- Holds the five servos that pull a prosthetic hand's tendons. 50 a year.
- Datum: centre of the forearm's end face; Z to the hand, Y to the back, mm.
- Room: z 40 to 134, in an oval 67 x 63 narrowing to 54 x 53. It goes in from behind.
- Forearm: four M2.5 inserts at x ±25, z 45 and 72, on faces at y 4.
- Servo: case 34 x 20 x 23, shaft 9.5 from one end, screw holes 30 x 16 apart in the shaft's face. Horn 16 across, 3 high; on it a spool 8.6 high, 16 across for the first 2 and 7.8 beyond, with the line at 3.15 radius, 5.8 above the horn. Four screw heads, 1.6 high, stand on the 16 mm part.
- Tendons: 0.8 mm, up to 111 N each. They go on in 3 mm sheaths, side by side at x 0, ±4 and ±8, y 15.3, heading along Z.
- Cover clips, 5 across, reach in to (±22, 10, 85) and (±20, 9, 124). Each runs in a socket of the cover, 7.1 square, that ends 2.8 short of the clip's tip.
- Cases may reach 67 °C.

Five cases side by side need 100 mm, and the forearm has 67 at most. So four stand in two columns and the fifth lies across the foot. I set the columns' shafts at x ±11.15: a line leaves its spool 3.15 mm further in, at ±8, right on the outer sheaths' lanes. All five lines then run in straight 1.6 mm tunnels to the sheaths' sockets; those of the two lower servos in the columns lean by 5°, the other three not at all.

A slack line must not climb off its spool. Each spool turns in a well with 0.4 mm round it, half the line's thickness. The tunnels start open to the back, so a line can be lifted out and knotted.

The servos sit only 2.5 mm deep in the front, mostly in free air, each held by two screws from behind through a 3 mm plate. At 67 °C PETG would be near softening, so the bed is ASA.

Notches in the sides clear the cover's clips and their sockets. It is printed on the flat back of its spine, which keeps the wells round.

The part in CadQuery (millimetres):

```python
"""Servo bed. The servos sit in shallow pockets in its front, open to the air. Each spool turns in a well of the spine on its back, from which a straight tunnel leads to the liner's socket."""

import math
import cadquery as cq

PLAY = 0.2  # a side, between printed pieces
LEAD_IN = 0.4
M2_CLEAR, M2_BORE = 2.2, 4.6
LINE_D = 0.8
ARM_LENGTH = 146
ARM_END, ARM_WRIST = (77, 72), (58, 57)  # width and depth
LATCH_Z = {"lower": 29, "upper": 68}
LATCH_FROM, LATCH_TO, LATCH_RISE = -20, 38, 52  # degrees round the forearm at hub and tip, and the tip's height over the hub
CLIP_WALL = 1.6
CLIP_CATCH = 8.4
CLIP_LONG = 11.2
SERVO_CASE, SERVO_SHAFT_IN = (34, 20, 23), 9.5  # XC330
SERVO_MIDDLE = SERVO_SHAFT_IN - SERVO_CASE[0] / 2
SERVO_HOLES = (30, 16)
HORN_D = 16
HORN_HIGH = 3
SPOOL_CORE, SPOOL_D, SPOOL_BASE, SPOOL_NECK, SPOOL_GROOVE, SPOOL_FLANGE = 5.5, 7.8, 2, 2.6, 2.4, 1.6
SPOOL_FLANK = SPOOL_BASE + SPOOL_NECK
SPOOL_HIGH = SPOOL_FLANK + SPOOL_GROOVE + SPOOL_FLANGE
LINER_HOLE = 3.2
LINER_SEAT = 6
LINE_R = (SPOOL_CORE + LINE_D) / 2
LANES = ("little", "ring", "thumb", "middle", "index")
SERVO_Y, SERVO_FOOT, SERVO_GAP, LINE_PITCH = 6.5, 40, 1.5, 4
COLUMN_X = 2 * LINE_PITCH + LINE_R
ROW_Z = [SERVO_FOOT + SERVO_CASE[1] + SERVO_GAP + SERVO_SHAFT_IN + k * (SERVO_CASE[0] + SERVO_GAP) for k in (0, 1)]
SERVOS = {"little": (-COLUMN_X, ROW_Z[1]), "ring": (-COLUMN_X, ROW_Z[0]), "thumb": (LINE_R, SERVO_FOOT + SERVO_CASE[1] / 2),
          "middle": (COLUMN_X, ROW_Z[0]), "index": (COLUMN_X, ROW_Z[1])}  # x and z of the shafts
SPOOL_Y = SERVO_Y + HORN_HIGH
LINE_Y = SPOOL_Y + SPOOL_FLANK + SPOOL_GROOVE / 2
BED_FRONT, BED_PLATE, BED_BACK, BED_TO, BED_WALL = SERVO_Y - 2.5, SERVO_Y + 3, SPOOL_Y + SPOOL_HIGH, 121, 1.6
HORN_WELL_D, HORN_WELL_TOP = HORN_D + 0.8, SPOOL_Y + SPOOL_BASE + 2
WELL_D, TUNNEL_D, TUNNEL_OPEN = SPOOL_D + 0.8, 1.6, 6  # the gap round a spool is narrower than its line, so a slack line stays in the groove
EAR_D, EAR_THICK, EAR_HOLE = 5.8, 4, 3.1  # ISO 273 coarse, as bed and shell shrink differently
BED_SCREWS = [(side * 25, z) for side in (-1, 1) for z in (45, 72)]
BED_NOTCH = (11, 8)  # room for the clip of each latch


def polar(radius, degrees):
    return radius * math.cos(math.radians(degrees)), radius * math.sin(math.radians(degrees))


def arm_half(z):
    return [(end + (wrist - end) * z / ARM_LENGTH) / 2 for end, wrist in zip(ARM_END, ARM_WRIST)]


def on_arm(side, degrees, z):
    """A place on the forearm's skin, Z out of it and Y up its slope; degrees count from the side towards the back."""
    (a, b), (c, s) = arm_half(z), polar(1, degrees)
    here = cq.Vector(side * a * c, b * s, z)
    a_up, b_up = arm_half(z + 1)
    up = cq.Vector(side * a_up * c, b_up * s, z + 1) - here
    across = cq.Vector(-side * a * s, b * c, 0) * side
    out = across.cross(up)
    return cq.Plane(here, up.cross(out), out)


def latch_place(side, level, share=0):
    """The skin under a latch lever, from its hub (0) to its tip (1)."""
    return on_arm(side, LATCH_FROM + (LATCH_TO - LATCH_FROM) * share, LATCH_Z[level] + LATCH_RISE * share)


def latch_clip(side, level):
    """The clip lies along the tip's own path, Z the way it goes in and X along the pivot, so that a pull on the cover can't lift it out."""
    pivot, tip = latch_place(side, level), latch_place(side, level, 1).origin
    axis, arm = pivot.zDir * side, tip - pivot.origin
    turn = cq.Location((0, 0, 0), axis, math.degrees(CLIP_LONG / arm.cross(axis).Length))
    ahead = cq.Vector((turn * cq.Location(arm)).toTuple()[0])
    return cq.Plane(tip, pivot.zDir, ahead - arm)


def winding(digit):
    """1 where a line leaves its spool on the little finger's side, -1 where on the thumb's."""
    return int(math.copysign(1, SERVOS[digit][0]))


def servo_place(digit):
    """On the face of the case, with the horn along Z."""
    x, z = SERVOS[digit]
    return cq.Plane((x, SERVO_Y, z), (1, 0, 0) if digit == "thumb" else (0, 0, -1), (0, 1, 0))


def servo_screws(digit):
    """Over the two holes of the case that lie away from the lines; the thumb's servo takes two across its corners, so that one holds the edge that its line would lift."""
    sides = (1, -1) if digit == "thumb" else (-winding(digit),) * 2
    return [(SERVO_MIDDLE + end * SERVO_HOLES[0] / 2, side * SERVO_HOLES[1] / 2) for end, side in zip((-1, 1), sides)]


def line_x(digit):
    return (LANES.index(digit) - 2) * LINE_PITCH


def tunnel(digit):
    """Where a line leaves its spool, and where it enters its liner."""
    x, z = SERVOS[digit]
    return cq.Vector(x - winding(digit) * LINE_R, LINE_Y, z), cq.Vector(line_x(digit), LINE_Y, BED_TO - LINER_SEAT)


def hole(diameter, depth, lead_in, above=1):
    """A hole down from z = 0 with a chamfered mouth."""
    r = diameter / 2
    return (
        cq.Workplane("XZ")
        .polyline([(0, -depth), (r, -depth), (r, -lead_in), (r + lead_in, 0), (r + lead_in, above), (0, above)])
        .close()
        .revolve(360, (0, 0, 0), (0, 1, 0))
    )


def well(digit, y, diameter, depth):
    """A hole round a servo's shaft, from y towards the back."""
    x, z = SERVOS[digit]
    return hole(diameter, depth, 0.3, 0.1).rotate((0, 0, 0), (1, 0, 0), 90).translate((x, y, z))


def slanted_channel(start, end, diameter):
    """A way from one point to another, which runs out past both."""
    along = end - start
    return cq.Workplane(obj=cq.Solid.makeCylinder(diameter / 2, along.Length + 2 * LEAD_IN, start - along.normalized() * LEAD_IN, along))


LATCHES = [(side, level) for level in LATCH_Z for side in (-1, 1)]

front, plate = cq.Workplane("XZ", origin=(0, BED_FRONT, 0)), cq.Workplane("XZ", origin=(0, BED_PLATE, 0))
half, top, rim = COLUMN_X + SERVO_CASE[1] / 2 + PLAY + BED_WALL, ROW_Z[1] - SERVO_SHAFT_IN + SERVO_CASE[0] + PLAY + BED_WALL, WELL_D / 2 + BED_WALL

bed = (
    cq.Workplane("XY")
    .box(2 * half, BED_PLATE - BED_FRONT, top - SERVO_FOOT, centered=(True, False, False))
    .edges("|Y")
    .fillet(BED_WALL)
    .translate((0, BED_FRONT, SERVO_FOOT))
)
for x, z in BED_SCREWS:
    bed = bed.union(front.center(x / 2, z).slot2D(abs(x) + EAR_D, EAR_D).extrude(BED_FRONT - BED_PLATE))

shafts = list(SERVOS.values())
bed = bed.union(plate.pushPoints(shafts).circle(HORN_WELL_D / 2 + BED_WALL).extrude(BED_PLATE - HORN_WELL_TOP - BED_WALL))

foot, edge = SERVOS["thumb"][1], line_x(LANES[-1]) + LINER_HOLE / 2 + BED_WALL
bed = bed.union(
    plate.polyline([(-rim / 2, foot), (rim, foot), (edge, ROW_Z[0]), (edge, BED_TO), (-edge, BED_TO), (-edge, ROW_Z[0])])
    .close()
    .extrude(BED_PLATE - BED_BACK)
)
bed = bed.union(plate.pushPoints(shafts).circle(rim).extrude(BED_PLATE - BED_BACK))

for digit in SERVOS:
    bed = bed.cut(
        cq.Workplane(servo_place(digit))
        .center(SERVO_MIDDLE, 0)
        .rect(SERVO_CASE[0] + 2 * PLAY, SERVO_CASE[1] + 2 * PLAY)
        .extrude(-SERVO_CASE[2])
    )
bed = bed.newObject([e for wire in bed.faces("<Y").val().innerWires() for e in wire.Edges()]).chamfer(0.3)

notch = (
    cq.Workplane("XY")
    .box(BED_NOTCH[0], BED_PLATE - BED_FRONT, BED_NOTCH[1], centered=(True, False, True))
    .edges("|Y")
    .fillet(BED_WALL)
)
for side, level in LATCHES:
    clip = latch_clip(side, level)
    catch = clip.origin + clip.zDir * (CLIP_CATCH - CLIP_WALL)
    bed = bed.cut(notch.translate((side * half, BED_FRONT, catch.z)))

for digit in SERVOS:
    start, end = tunnel(digit)
    bed = bed.cut(well(digit, SERVO_Y, HORN_WELL_D, HORN_WELL_TOP - SERVO_Y))
    bed = bed.cut(well(digit, HORN_WELL_TOP, WELL_D, BED_BACK - HORN_WELL_TOP))
    bed = bed.cut(hole(LINER_HOLE, LINER_SEAT, 0.2).translate(end + cq.Vector(0, 0, LINER_SEAT)))
    # The tunnel begins open to the back, where the line is lifted out to be knotted
    along = cq.Plane(start, (0, 1, 0), end - start)
    bed = bed.cut(
        cq.Workplane(along)
        .center(BED_BACK - LINE_Y, 0)
        .slot2D(2 * (BED_BACK - LINE_Y) + TUNNEL_D, TUNNEL_D)
        .extrude(TUNNEL_OPEN)
    )
    bed = bed.cut(slanted_channel(start, end, TUNNEL_D))
    screws = cq.Workplane(servo_place(digit)).workplane(offset=BED_PLATE - SERVO_Y).pushPoints(servo_screws(digit))
    bed = bed.cut(screws.rect(M2_BORE, M2_BORE).extrude(BED_BACK - BED_PLATE))
    bed = bed.cut(screws.circle(M2_CLEAR / 2).extrude(SERVO_Y - BED_PLATE))

ears = cq.Workplane("XZ", origin=(0, BED_FRONT + EAR_THICK, 0)).pushPoints(BED_SCREWS)
bed = bed.cut(ears.rect(EAR_D, EAR_D).extrude(BED_FRONT - BED_PLATE))
bed = bed.cut(ears.circle(EAR_HOLE / 2).extrude(EAR_THICK))

result = bed
```
